The vertical shaft of a 32 kg unmanned helicopter turns the main rotor at 1,340 rpm with up to 33 N m. Heights are from the lower deck's top face. A 12 mm bore bearing lies from −8 to 0 and a 15 mm one from 128 to 135. The drive gear's 15 mm hub is cross-pinned with 5 mm at 58, and a 15 mm collar sits at 135 to 149. A swashplate ball of 12 mm bore slides between 168 and 198, and a 12 mm guide block between 193 and 217. The rotor hub's 12 mm socket runs from 226 to 259, with a 5 mm cross bolt at 244. At full torque the drive gear's teeth, on a 57 mm pitch radius, push the shaft sideways with 616 N at 79. The leaning rotor adds 44 N sideways at 274. Gear, bearing and collar all go on from above. Forty are needed a year.

Torque strains the shaft most in the thin end, at its cross hole: 33,000 / (π × 11.96³/16 − 5 × 11.96²/6) = 150 MPa in shear. That is comfortable for 42CrMo4, turned and then ground where things slide or seat.

Side load bends the shaft most at the drive gear: the teeth give 616 × 83 × 52.5 / 135.5 = 19,800 N mm there, and the rotor 44 × 142.5 = 6,300 N mm at the upper bearing. At the gear's cross hole the two add up to 17,700 N mm at worst, and 17,700 / (π × 15³/32 − 5 × 15²/6) = 123 MPa, reversed at every turn. The hole's edge doubles that to some 250 MPa, and this sets the material: 42CrMo4 endures it if it is quenched and tempered to at least 1,000 MPa. So the shaft is 15 mm thick from 0 to 150, through gear and upper bearing. It then tapers over 12 mm to 11.96 mm, which gives the swashplate's ball 0.04 mm to slide. A taper avoids the notch of a shoulder. It ends at 162, below the ball's lowest reach.

The only shoulder is at the foot, where 12.01 mm makes a light press fit in the lower bearing. Everything else slides down from the thin end. The two 5 mm cross holes are parallel, and the top stops at 258, 1 mm short of the socket's floor.

CAD program (FreeCAD, mm):

```python
"""Mast. Thick through the drive gear, where it bends most, and the upper bearing, and tapered above them, with no shoulder."""

import FreeCAD as App
import Part
from FreeCAD import Vector

LEAD_IN, TIGHT = 0.4, 0.01
DECK_T = 10
LOWER_Z = 382
LOWER_TOP = LOWER_Z + DECK_T
LAY_D = 12 + TIGHT
MAST_D, MAST_TOP, MAST_BOLT_Z, GEAR_PIN_Z = 12, 650, 636, 450
MAST_SLIDE, MAST_THICK, MAST_TAPER = MAST_D - 0.04, 15, (542, 554)  # the swashplate's ball slides on the thin length
X = Vector(1, 0, 0)
Z = Vector(0, 0, 1)


def outline(*corners):
    """A face in the XZ plane through corners (x, z)."""
    points = [Vector(x, 0, z) for x, z in corners]
    return Part.Face(Part.makePolygon(points + points[:1]))


foot, thick, thin = LAY_D / 2, MAST_THICK / 2, MAST_SLIDE / 2
low, high, top = (z - LOWER_TOP for z in (*MAST_TAPER, MAST_TOP))
mast = outline((0, -8), (foot - LEAD_IN, -8), (foot, LEAD_IN - 8), (foot, 0), (thick, 0), (thick, low), (thin, high),
               (thin, top - LEAD_IN), (thin - LEAD_IN, top), (0, top)).revolve(Vector(0, 0, 0), Z, 360)
for z in (GEAR_PIN_Z, MAST_BOLT_Z):
    mast = mast.cut(Part.makeCylinder(5 / 2, 16, Vector(-8, 0, z - LOWER_TOP), X))

result = mast
Part.show(result)
```
